- Closes the rear of a 6 mm air cylinder and stops its piston at the end of closing.
- Datum: the outer face, held by a retaining ring 0.4 mm thick that springs into a groove above it. Distances run inwards.
- Bore: 7.0 mm to a shoulder at 0.9, then a lead-in to the 6.0 mm cylinder.
- The ring needs a little free height to spring home.
- An air hole, 1 mm across, enters the cylinder wall at 3.6. It must stay open with the piston at its stop.
- The piston's flat crown, 5.5 mm across, must stop at 4.49.
- Air pushes outwards with 17 N at 0.6 MPa; the piston presses with 15 N and may strike. No leaks.
- Up to 60 °C; 12,000 a year.

Loads are small, so this is a turned plug of aluminium 6061-T6, anodised.

The 6.9 mm flange is 0.8 mm thick in a 0.9 mm space. The 0.1 mm of play lets the retaining ring snap in, and the air then holds the cap against it.

The plug is 5.93 mm and ends at 3.1, just where the air hole begins. Its groove takes an O-ring of 0.8 mm cord, squeezed 20% by a 4.72 mm root, with a 0.6 mm land on each side.

From there a 3.5 mm boss reaches to 4.49 and stops the piston. The narrow boss leaves a ring 1.25 mm wide in front of the air hole, so air can always get behind the crown. The boss's flat end is about 7.5 mm², and 15 N presses on it with 2 MPa. It has no cushion, so hard empty closing strokes will mark it in time.

CAD program (CadQuery, mm):

```python
"""Cap. Rear cover. Origin: its outer face; inwards is -Z. Sizes that end in _AT run inwards from the body's rear face, which is CAP_AT outside the origin."""

from math import radians, tan
import cadquery as cq

BODY_L = 35.5
EDGE = 0.2
PIVOT_X, PIVOT_H = 7, 4
PIVOT_AT = BODY_L - PIVOT_H
BORE_D = 6
LOCATOR_D, RECESS_DEPTH = 7, 1.5  # recess at the body's rear, outside the retaining ring, for a 7 mm locating spigot
CAP_SEAT_AT = 2.8
SHUT_ANGLE = -5
SHUT_TRAVEL = PIVOT_X * tan(radians(SHUT_ANGLE))
BREAK = 0.1
CROWN = 24.5
GASKET_GROOVE_W = 1.1
CLIP_T = 0.4
CAP_AT = RECESS_DEPTH + CLIP_T
CAP_END_PLAY = 0.1  # lets the clip spring home; air or the piston holds the cap against it
SPIGOT_D = BORE_D - 0.07
CAP_GROOVE_D = 4.72
CAP_FLANGE_D, CAP_FLANGE_L = LOCATOR_D - 0.1, CAP_SEAT_AT - CAP_AT - CAP_END_PLAY
CAP_LAND, CAP_BOSS_D = 0.6, 3.5
CAP_GASKET_Z = -(CAP_FLANGE_L + CAP_LAND + GASKET_GROOVE_W / 2)
CAP_PLUG_L = CAP_FLANGE_L + 2 * CAP_LAND + GASKET_GROOVE_W
CAP_L = round(PIVOT_AT + SHUT_TRAVEL - CROWN - CAP_AT, 2)  # its boss is the closing stop


def revolved(outline):
    """The solid that is revolved about Z, from (diameter, z) corners."""
    return (
        cq.Workplane("XZ")
        .polyline([(d / 2, z) for d, z in outline])
        .close()
        .revolve(360, (0, 0), (0, 1))
    )


def gland(outer_d, root_d, middle, width):
    """Corners of an O-ring groove, going up."""
    low, high = middle - width / 2, middle + width / 2
    return [(outer_d, low), (root_d, low), (root_d, high), (outer_d, high)]


result = revolved([
    (0, -CAP_L), (CAP_BOSS_D - 2 * EDGE, -CAP_L), (CAP_BOSS_D, EDGE - CAP_L), (CAP_BOSS_D, -CAP_PLUG_L),
    (SPIGOT_D - 2 * EDGE, -CAP_PLUG_L), (SPIGOT_D, EDGE - CAP_PLUG_L),
    *gland(SPIGOT_D, CAP_GROOVE_D, CAP_GASKET_Z, GASKET_GROOVE_W),
    (SPIGOT_D, -CAP_FLANGE_L), (CAP_FLANGE_D, -CAP_FLANGE_L),
    (CAP_FLANGE_D, -BREAK), (CAP_FLANGE_D - 2 * BREAK, 0), (0, 0),
])
```
